Chips and coolant fall on the middle of a three-jaw gripper, where a moving drive sits in an open well. This part keeps the chips out; 600 a year. Heights count from the housing's top face, radii from the axis.
- It rests on the housing, which has M3 threads on radius 25 at 30°, 150° and 270°.
- Jaws at 90°, 210° and 330° pass beneath it with their inner ends, 0.8 mm below the top face. Each has an upright step at radius 35 when closed and moves 16 mm outward.
- With the jaws open, the slots in them reach radius 32.7 and must stay covered.
- Fingers sweep across at height 3.
- Sockets between the jaws begin at radius 39.
- It carries no load beyond falling chips.

The fingers leave 3 mm of height, screw heads included, so this is a flat plate. Stainless 304 sheet, 2.28 mm thick, stands up to coolant without a coating and passes 0.7 mm under the fingers. Laser cutting suits an outline with no tooling to pay for; the plate is then countersunk and tumbled.

The outline is a 75 mm disc, which stops 1.5 mm short of the sockets. Three flats at radius 34.2 clear the closed jaws' steps by 0.8 mm, and still reach 1.5 mm beyond the jaws' slots when these are open.

The three holes are 4 mm for M3 screws. They must still match the threads closely, since countersunk heads centre themselves: a head rises by as much as its hole is off, and comes flush at 0.14 mm. Their 7 mm countersinks take the heads just below the surface, where no finger can catch them.

The model, in CadQuery:

```python
"""Centre cover."""

from math import cos, radians, sin
import cadquery as cq

SIDES = (30, 150, 270)  # directions between the jaws, of the screws and the triangle's corners
JAW_STEP_R = 35
COVER_D = 75
COVER_T = 2.28
COVER_GAP = 0.8  # over the jaws' inner ends, and to their steps when closed
COVER_SCREW_R = 25
COVER_SINK_D = 7
COVER_HOLE_D = 4


def around(radius, angles):
    """Points at a radius in each direction."""
    return [(radius * cos(a), radius * sin(a)) for a in map(radians, angles)]


COVER_SCREWS = around(COVER_SCREW_R, SIDES)

# A triangle's corners lie twice as far out as its sides
triangle = cq.Workplane("XY").polyline(around(2 * (JAW_STEP_R - COVER_GAP), SIDES)).close().extrude(COVER_T)

cover = (
    cq.Workplane("XY")
    .circle(COVER_D / 2)
    .extrude(COVER_T)
    .intersect(triangle)
    .faces(">Z")
    .workplane(origin=(0, 0, COVER_T))
    .pushPoints(COVER_SCREWS)
    .cskHole(COVER_HOLE_D, COVER_SINK_D, 90)
)

result = cover
```
